Beside each mast rail of the stacker stands a sheet-steel post that hides the cables. The free edge of its front wall needs backing, or it will buckle in when somebody leans on it; allow 300 N.

Use the rail's outer side and front face as datums. The post's wall is 1.9 mm thick, and its inner surface lies 0.8 mm ahead of the rail's front face. Its free edge is 5 mm out from the rail's side, and the wall runs on outward from there. Cables start 60 mm out. The post covers the rail from 1,358 mm above the floor to the rail's top at 2,222 mm. The rail is weldable steel. One for each post, so 120 a year.

All that's needed is a ledge behind the sheet's edge, so this is a length of flat bar, 22.2 × 6.35 mm, welded to the rail's side with its front flush with the rail's. The sheet meets it after giving 0.8 mm, and that gap keeps the post easy to slide on.

The bar stands 22.2 mm out from the rail. The sheet's edge starts at 5 mm, so 17 mm of it is backed, and the cables keep nearly 38 mm of room.

It is 800 mm long, from 1,400 to 2,200 mm above the floor. That backs almost the whole height that post and rail share, and ends 22 mm below the rail's top.

S235 is plenty for a hand's push, and it welds well. The piece is only sawn to length: no holes, no bends.

CAD program (CadQuery, mm):

```python
"""Post rest. Backs the front of a post.
x runs forward from the middle of the bar's thickness, so the rail's front face is at x = 3.175; y runs outward from the middle of the mast,
with the rail's outer side at y = 200; z runs up from the floor."""

import cadquery as cq

DECK_T = 6.35
RAIL_Y = 200
STRIP_W = 22.225
STRIP_Z = (1400, 2200)

result = (
    cq.Workplane("XY", origin=(0, RAIL_Y, STRIP_Z[0]))
    .box(DECK_T, STRIP_W, STRIP_Z[1] - STRIP_Z[0], centered=(True, False, False))
)
```
